- Seal the lid of an outdoor robot's body to IP55. The lid comes off for service and must seal again afterwards.
- Datum: the middle of the body's width, and a cross line from which y runs backward.
- The body's rim is a flat land, about 22 mm wide. Its sides run from x 180 to 202 on both sides, its front from y −312 to −334, its rear from y 335 to 357. The outer corners are cut off: at the rear from (202, 311) to (168, 357), at the front from (202, −314) to (182, −334).
- Solid spacers, 7.1 mm across, hold the lid 4 mm above the land. They stand at x ±191, at y 0, ±169, ±185, ±201 and ±285. They are tapped M5 right through and open inside the lid; its screws come up into them from under the rim, set in medium thread-locker.
- The sheet-metal rim is welded and not perfectly flat.
- 120 a year.

A welded rim needs a soft seal, so I use closed-cell EPDM foam, which takes up unevenness and doesn't soak. It is 6 mm thick as cut. The spacers stop it at 4 mm, a third of squeeze, however hard the screws are tightened.

It is one closed ring, with no joint to leak. The opening is 360 × 647 mm with 16 mm corners, and the outside follows the land with its cut corners. The sides are 22 mm wide, the rear 22 and the front 20.

Eighteen holes of 8 mm let the spacers through. On the side land each leaves 7 mm of foam inside and outside it, so water that creeps in along a screw and out between spacer and land still meets a seal. The foam can't stop water that climbs the thread through the spacer: the thread-locker does that, and must be renewed each time the lid goes back on.

A steel-rule die cuts outline, opening and holes in one stroke, and needs no mould.

CAD program (build123d, mm):

```python
"""Lid gasket."""

from build123d import *

FOAM = {  # closed-cell EPDM: its thickness as cut, and the gap that solid stops leave it
    "lid": (6, 4), "hatch": (6, 4), "foot": (2.5, 1.6), "panel": (3, 2), "cover": (4, 2.6), "pod": (3, 2), "duct": (12, 8.5),
}
TUB_HALF = 180
RIM_FLANGE = 22
BROW_Y = -312
TAIL_Y = 335
RIM_ENDS = {"front": (164, -296), "rear": (162, 311)}  # where the end's flange and the side's flange stop short of each corner
BRACKET_Y = 185
BRACKET_HOLES = (-16, 0, 16)
BRACKET_SCREW_Y = [y + step for y in (-BRACKET_Y, BRACKET_Y) for step in BRACKET_HOLES]
LID_SCREW_X, LID_SCREW_Y = TUB_HALF + RIM_FLANGE / 2, (-285, 0, 285, *BRACKET_SCREW_Y)
HIGH = (Align.CENTER, Align.CENTER, Align.MAX)


def grid(w, h, x=0, y=0):
    """The corners of a rectangle about (x, y)."""
    return [(x + i * w / 2, y + j * h / 2) for j in (-1, 1) for i in (-1, 1)]


def level(z):
    return Plane.XY.offset(z)


def slab(plane, outline, amount, radius=0, mode=Mode.ADD):
    """Extrudes a polygon, with rounded corners if asked."""
    with BuildSketch(plane) as section:
        Polygon(*outline, align=None)
        if radius:
            fillet(section.vertices(), radius)
    extrude(section.sketch, amount, dir=plane.z_dir, mode=mode)


def window(plane, w, h, depth, at=(0, 0), radius=4):
    """A rectangular opening, from the plane inward."""
    a, b, d, c = grid(w, h, *at)
    slab(plane, [a, b, c, d], -depth, radius, Mode.SUBTRACT)


def holes(plane, points, d, depth):
    """Round holes, from the plane inward."""
    with Locations(plane), Locations(*points):
        Cylinder(d / 2, depth, align=HIGH, mode=Mode.SUBTRACT)


def across(points):
    """The outline of a facet that is symmetric about x = 0, from its +x half."""
    return [*points, *mirrored(points)]


def mirrored(points):
    return [(-x, y, z) for x, y, z in reversed(points)]


LID_SCREWS = [(x, y) for x in (-LID_SCREW_X, LID_SCREW_X) for y in LID_SCREW_Y]

edge, t = TUB_HALF + RIM_FLANGE, FOAM["lid"][0]
half = [(TUB_HALF, BROW_Y - RIM_FLANGE + 2, 0), (edge, BROW_Y, 0), (edge, RIM_ENDS["rear"][1], 0), (RIM_ENDS["rear"][0] + 6, TAIL_Y + RIM_FLANGE, 0)]
with BuildPart() as gasket:
    slab(Plane.XY, [p[:2] for p in across(half)], t, 10)
    window(level(t), 2 * TUB_HALF, TAIL_Y - BROW_Y, t, (0, (TAIL_Y + BROW_Y) / 2), 16)
    holes(level(t), LID_SCREWS, 8, t)

result = gasket.part
```
